A disk drive's SAS plug pushes into this part, which holds 29 springs upright on a circuit board. Take x from the middle, y from the contact face of the drive's tongue and z from the board. The tongue is 33.39 x 1.23 x 4.9 mm, towards −y; its key, 4.71 mm wide at x 5.08, reaches y 1.17. The drive stops at z 11.95; its guide channels are 2.1 mm wide about y 0, reach x ±20.55 and run 1.7 mm deeper. Recesses in the tongue's back, 0.15 mm deep and 2.4 mm wide, from z 9.55 to 11.95, lie at x −10.795, −3.175 and 12.065. Springs with 0.92 mm anchors back onto y 1.0, at 1.27 mm pitch from x −15.875 to 1.905 and 8.255 to 15.875; seven with 0.52 mm anchors back onto y −2.05, at 0.8 mm pitch about x 5.08. A 1.8 mm stopper closes the underside. Peg holes are 1.3 mm, at x ±19, y 0. Plastic moulded round it below z 6.3 takes 25 N; a thumb may press the empty rim with 50 N; 200,000 yearly, V-0.

PPS-GF40 is a V-0 resin strong enough for the front wall, about 0.87 mm thick at half depth. The mould pulls along the slot, and core blades leave the spring channels; they are hardened, for the resin's glass wears steel.

The slot is 33.8 x 1.4 mm at half depth and 5.4 mm deep, so the tongue enters with play and never reaches the floor. A 5 mm recess takes the key and refuses a reversed plug. The pointed posts, 1.9 mm wide, stand 1.6 mm above the nose and centre the slot before the tongue enters.

Three nubs 0.15 mm high catch in the tongue's recesses. Windows open over the spring tips. Where core and cavity meet in the slot, their faces lean 3 degrees, so they close without rubbing.

Two legs hold the base 1.25 mm above the board, clear of the solder, and end in hexagonal pegs that crush into their holes. The base is wider than the nose, which gives a ledge against the pull. It is 0.45 mm wide along the back, where 25 N on 36 mm of it makes 1.5 MPa, but under 0.1 mm along the front beside the bulge.

Without a tongue behind it, the front wall alone bears the 50 N thumb. At the rim, 5.4 mm above the slot's floor, that is 270 N·mm. With the nose's front face at y −1.75 the wall's root would be 0.52 mm; over 20 mm of it the thumb would make 6 x 270 / (20 x 0.52²) = 300 MPa, and PA6 V0 bears about 60. So the face stands 0.4 mm further out, at y −2.15, and the resin is PPS-GF40: the root, 0.9 mm, sees 6 x 270 / (20 x 0.9²) = 100 MPa against about 150. The bulge round the seven small springs reaches y −2.35. The designer of the plastic moulded round the part is asked to move its edge at the nose's front 0.4 mm forward too. Before the mould is cut, check that SFF-8482's outline leaves room for the 0.4 mm.

CAD program (FreeCAD, mm):

```python
"""Receptacle housing, PPS-GF40. z = 0 is its underside, 1.25 mm above the board; y = 0 is the contact face of the drive's tongue."""

import FreeCAD as App
import Part
from FreeCAD import Vector
from math import copysign, cos, radians, sin, sqrt, tan

PITCH, ROW_GAP, FINE_PITCH = 1.27, 6.35, 0.8
ROW_L = 20 * PITCH + ROW_GAP
PIN_X = {f"P{15 - i}": -ROW_L / 2 + i * PITCH for i in range(15)} | {f"S{1 + i}": ROW_L / 2 - i * PITCH for i in range(7)}
KEY_X = PIN_X["P1"] + ROW_GAP / 2
FINE_X = [KEY_X + i * FINE_PITCH for i in range(-3, 4)]
DETENT_X = [PIN_X[pin] for pin in ("P11", "P5", "S4")]  # recesses in the back of a tongue, and the nubs that catch in them
DRAFT, LEAN = 0.5, 0.08  # degrees; and what that draft takes off a face of a long core blade
PEG_HOLE = 1.3
PEG_D, PEG_L, PEG_EDGE = PEG_HOLE + 0.08, 1.2, 0.2
REC_L, REC_W, REC_H, BULGE_L, BULGE = 35.8, 3.5, 10.7, 7, 0.6
NOSE_FRONT = -2.15  # beyond -REC_W / 2, so that the front wall bears a thumb on the empty rim
SLOT_L, SLOT_W, SLOT_BACK, MOUTH = 33.8, 1.4, 0.1, 0.15  # at half depth
KEYWAY_L, KEYWAY_W = 5, 2.6
POST_SPAN, POST_L, POST_W, POST_EDGE, POST_RISE, POST_TIP = 38, 2.4, 1.9, 0.3, 1.6, 0.6
BASE_L, BASE_W, BASE_H, LEG_L, LEG_W, STAND_OFF = 36.8, 4.6, 4, 3.2, 2.4, 1.25
SLOT_DEPTH, SLOT_R, ROOF, CHANNEL_PLAY = 5.4, 0.25, 0.35, 0.12
FLOOR_Z, ROOF_Z = REC_H - SLOT_DEPTH, REC_H - ROOF
SHUT_OFF, WEDGE_TIP = 3, 0.1  # degrees of lean where the mould's core and cavity shut on each other; a core wedge's tip
NUB_W, NUB_H, NUB_SINK, NUB_PIN = 0.8, 0.15, 0.03, 0.65
NUB_ROOT, NUB_CREST = SLOT_BACK - SLOT_W - NUB_SINK, SLOT_BACK - SLOT_W + NUB_H
NUB_LEAD_Z, NUB_HIGH_Z, NUB_LOW_Z, NUB_CATCH_Z = (REC_H - depth for depth in (0.6, 1.3, 1.95, 2.3))
STOPPER_H = 1.8
STOPPER_KEY_L = 6.2
WINDOW_Z = 8.2
MAIN = dict(xs=list(PIN_X.values()), t=0.3, anchor=0.92, nose=0.35,
            root_z=STOPPER_H, back=1, reach=-0.66, window=(0.5, 0.65, 1))
FINE = dict(xs=FINE_X, t=0.25, anchor=0.52, nose=0.25,
            root_z=2.7, back=-2.05, reach=-0.85, window=(0.4, 0.4, -1.85))
SPRING_ROWS = (MAIN, FINE)
UP = Vector(0, 0, 1)


def placed(body, points):
    """A copy of the body at each point."""
    return [body.translated(Vector(x, y, 0)) for x, y in points]


def polygon(points, z=0):
    """A closed wire through the points, at height z."""
    return Part.makePolygon([Vector(x, y, z) for x, y in points + points[:1]])


def loft(*sections):
    """A solid with straight walls through sections, each given as its corners and its height."""
    return Part.makeLoft([polygon(points, z) for points, z in sections], True, True)


def bar(profile, width):
    """A profile in y and z, extruded evenly to both sides of x = 0."""
    wire = Part.makePolygon([Vector(-width / 2, y, z) for y, z in profile + profile[:1]])
    return Part.Face(wire).extrude(Vector(width, 0, 0))


def rectangle(length, width, y):
    """Corners of a rectangle that is centred in x and begins at y."""
    x = length / 2
    return [(-x, y), (x, y), (x, y + width), (-x, y + width)]


def tee(length, flat_y, shoulder_y, key_l, key_y, grow=0):
    """Corners of a long rectangle with a key on one side, at KEY_X; every side moves out by grow."""
    out = copysign(grow, grow * (key_y - flat_y))
    x, key = length / 2 + grow, key_l / 2 + grow
    flat, shoulder, end = flat_y - out, shoulder_y + out, key_y + out
    return [(-x, flat), (x, flat), (x, shoulder), (KEY_X + key, shoulder),
            (KEY_X + key, end), (KEY_X - key, end), (KEY_X - key, shoulder), (-x, shoulder)]


def post_outline(length, width, edge):
    """A rectangle with its two corners at +x chamfered."""
    x, y = length / 2, width / 2
    return [(-x, -y), (x - edge, -y), (x, edge - y), (x, y - edge), (x - edge, y), (-x, y)]


def drafted_block(outline, height):
    """A block on z = 0 that narrows upward by DRAFT. Its outline is right-angled and counterclockwise; a cone rounds each inner corner."""
    inset, rise = height * tan(radians(DRAFT)), UP * height
    feet = [Vector(x, y, 0) for x, y in outline]
    count = len(feet)
    ways = [(feet[(i + 1) % count] - feet[i]).normalize() for i in range(count)]
    inward = [Vector(-way.y, way.x, 0) for way in ways]
    faces = [Part.Face(polygon(outline))]

    # where the wall before each corner ends at the top, and where the next one starts
    ends, starts, arcs = [], [], {}
    for i, foot in enumerate(feet):
        before, after = inward[i - 1], inward[i]
        if ways[i - 1].cross(ways[i]).z > 0:
            head = foot + rise + (before + after) * inset
            ends.append(head)
            starts.append(head)
        else:
            end, start = foot + rise + before * inset, foot + rise + after * inset
            middle = foot + rise + (before + after).normalize() * inset
            ends.append(end)
            starts.append(start)
            arcs[i] = Part.Arc(end, middle, start).toShape()
            faces.append(Part.makeLine(foot, start).revolve(foot, UP, 90))

    rim = []
    for i in range(count):
        following = (i + 1) % count
        if i in arcs:
            rim.append(arcs[i])
        rim.append(Part.makeLine(starts[i], ends[following]))
        wall = [feet[i], feet[following], ends[following], starts[i], feet[i]]
        faces.append(Part.Face(Part.makePolygon(wall)))
    faces.append(Part.Face(Part.Wire(rim)))
    return Part.makeSolid(Part.makeShell(faces))


def peg():
    """It hangs from z = 0."""
    corners = [(PEG_D / 2 * cos(radians(60 * i)), PEG_D / 2 * sin(radians(60 * i))) for i in range(6)]
    body = Part.Face(polygon(corners)).extrude(Vector(0, 0, -PEG_L))
    return body.makeChamfer(PEG_EDGE, [edge for edge in body.Edges if edge.BoundBox.ZMax < -PEG_L / 2])


def receptacle_outside():
    legs = [(-POST_SPAN / 2, 0), (POST_SPAN / 2, 0)]
    grow = (REC_H - BASE_H) * tan(radians(DRAFT))
    # base, and the legs that hold it clear of the solder
    x, y = BASE_L / 2, BASE_W / 2
    leg_x, leg_y = (POST_SPAN + LEG_L) / 2, LEG_W / 2
    bulge = (BULGE_L + BASE_W - REC_W) / 2
    base = drafted_block([
        (-x, -y), (KEY_X - bulge, -y), (KEY_X - bulge, -y - BULGE), (KEY_X + bulge, -y - BULGE), (KEY_X + bulge, -y), (x, -y),
        (x, -leg_y), (leg_x, -leg_y), (leg_x, leg_y), (x, leg_y),
        (x, y), (-x, y),
        (-x, leg_y), (-leg_x, leg_y), (-leg_x, -leg_y), (-x, -leg_y),
    ], BASE_H)
    leg = Part.makeBox(LEG_L, LEG_W, STAND_OFF, Vector(-LEG_L / 2, -LEG_W / 2, -STAND_OFF))
    leg = leg.fuse(peg().translated(Vector(0, 0, -STAND_OFF)))
    section = (REC_L, REC_W / 2, NOSE_FRONT, BULGE_L, -REC_W / 2 - BULGE)
    upper = loft((tee(*section, grow), BASE_H), (tee(*section), REC_H))
    # guide posts
    post = loft(
        (post_outline(POST_L + 2 * grow, POST_W + 2 * grow, POST_EDGE + (2 - sqrt(2)) * grow), BASE_H),
        (post_outline(POST_L, POST_W, POST_EDGE), REC_H),
        (post_outline(POST_TIP, POST_TIP, POST_EDGE / 2), REC_H + POST_RISE),
    ).translated(Vector(POST_SPAN / 2, 0, 0))
    return base.fuse(placed(leg, legs)).fuse(upper).fuse([post, post.rotated(Vector(0, 0, 0), UP, 180)])


def window(row, width):
    """The room over a spring's tip. Under the roof its inner face leans, for there the core's blade shuts on the cavity's pin."""
    _, depth, y = row["window"]
    inner, outer = y - copysign(depth / 2, y), y + copysign(depth / 2, y)
    foot = inner + copysign((ROOF_Z - WINDOW_Z) * tan(radians(SHUT_OFF)), y)
    return bar([(inner, REC_H), (inner, ROOF_Z), (foot, WINDOW_Z), (outer, WINDOW_Z), (outer, REC_H)], width)


def receptacle_slot():
    """The room for the drive's tongue and key, with its lead-in, and the windows over the springs' tips."""
    front = SLOT_BACK - SLOT_W
    section = (SLOT_L, front, SLOT_BACK, KEYWAY_L, front + KEYWAY_W)
    half = SLOT_DEPTH / 2
    shrink, grow = half * tan(radians(DRAFT)), (half - MOUTH) * tan(radians(DRAFT))
    slot = loft(
        (tee(*section, -shrink), FLOOR_Z),
        (tee(*section, grow), REC_H - MOUTH),
        (tee(*section, grow + MOUTH), REC_H),
    )
    root = min(slot.Edges, key=lambda edge: (round(edge.CenterOfMass.z, 3), edge.CenterOfMass.y))
    slot = slot.makeFillet(SLOT_R, [root])  # the root of the front wall
    for row in SPRING_ROWS:
        slot = slot.fuse(placed(window(row, row["window"][0]), [(x, 0) for x in row["xs"]]))
    return slot


def stopper_outline():
    """It meets the anchors' faces, and covers the channels and the core wedges' holes."""
    front, rear, key_front = NUB_ROOT - LEAN, MAIN["back"] - MAIN["t"], FINE["back"] + FINE["t"]
    return tee(SLOT_L, rear, front, STOPPER_KEY_L, key_front)


def channel(row):
    """The room that a blade of the mould's core leaves for a spring: straight along the anchor, then tapered up to the roof."""
    y, depth = min(row["back"], row["reach"]), abs(row["back"] - row["reach"])
    root = Part.makeBox(row["anchor"], depth, row["root_z"], Vector(-row["anchor"] / 2, y, 0))
    blade = loft(
        (rectangle(row["anchor"], depth, y), row["root_z"]),
        (rectangle(row["nose"] + CHANNEL_PLAY, depth - 2 * LEAN, y + LEAN), ROOF_Z),
    )
    return blade.fuse(root).cut(window(row, row["anchor"]))


def receptacle_channels():
    """The stopper's pocket, and over it a channel for each spring."""
    channels = Part.Face(polygon(stopper_outline())).extrude(Vector(0, 0, STOPPER_H))
    for row in SPRING_ROWS:
        channels = channels.fuse(placed(channel(row), [(x, 0) for x in row["xs"]]))
    return channels


def wedge(width, depth, top):
    """The room of a core wedge whose back lies in a wall of the slot, at y = 0. Its three other faces lean, for the cavity shuts on them."""
    lean, draft = ((top - FLOOR_Z) * tan(radians(angle)) for angle in (SHUT_OFF, DRAFT))
    grow = (FLOOR_Z - STOPPER_H) * tan(radians(DRAFT))
    floor_w, floor_d = width + 2 * lean, draft + depth + lean
    return loft(
        (rectangle(floor_w + 2 * grow, floor_d + 2 * grow, -draft - grow), STOPPER_H),
        (rectangle(floor_w, floor_d, -draft), FLOOR_Z),
        (rectangle(width, depth, 0), top),
    )


def receptacle_wedges():
    """Where the core stands in the slot: a wedge before each main channel, one before the whole second port, and one under each nub."""
    run, rise = NUB_CREST - NUB_ROOT, NUB_LOW_Z - NUB_CATCH_Z
    catch = bar([(-run, NUB_CATCH_Z - rise), (2 * run, NUB_LOW_Z + rise), (-run, NUB_LOW_Z + rise)], 2 * NUB_W)
    pin = wedge(NUB_W, NUB_PIN, NUB_LOW_Z).cut(catch)
    main = wedge(MAIN["nose"] + CHANNEL_PLAY, WEDGE_TIP, ROOF_Z).rotated(Vector(0, 0, 0), UP, 180)
    fine = wedge(FINE_X[-1] - FINE_X[0] + FINE["nose"] + CHANNEL_PLAY, WEDGE_TIP, ROOF_Z)
    return (
        fine.translated(Vector(KEY_X, SLOT_BACK - SLOT_W - WEDGE_TIP / 2, 0))
        .fuse(placed(main, [(x, SLOT_BACK + WEDGE_TIP / 2) for x in PIN_X.values()]))
        .fuse(placed(pin, [(x, NUB_ROOT) for x in DETENT_X]))
    )


housing = receptacle_outside()
for room in (receptacle_slot(), receptacle_channels(), receptacle_wedges()):
    housing = housing.cut(room)
nub = bar([(NUB_ROOT, NUB_CATCH_Z), (NUB_CREST, NUB_LOW_Z), (NUB_CREST, NUB_HIGH_Z), (NUB_ROOT, NUB_LEAD_Z)], NUB_W)

result = housing.fuse(placed(nub, [(x, 0) for x in DETENT_X])).removeSplitter()
Part.show(result)
```
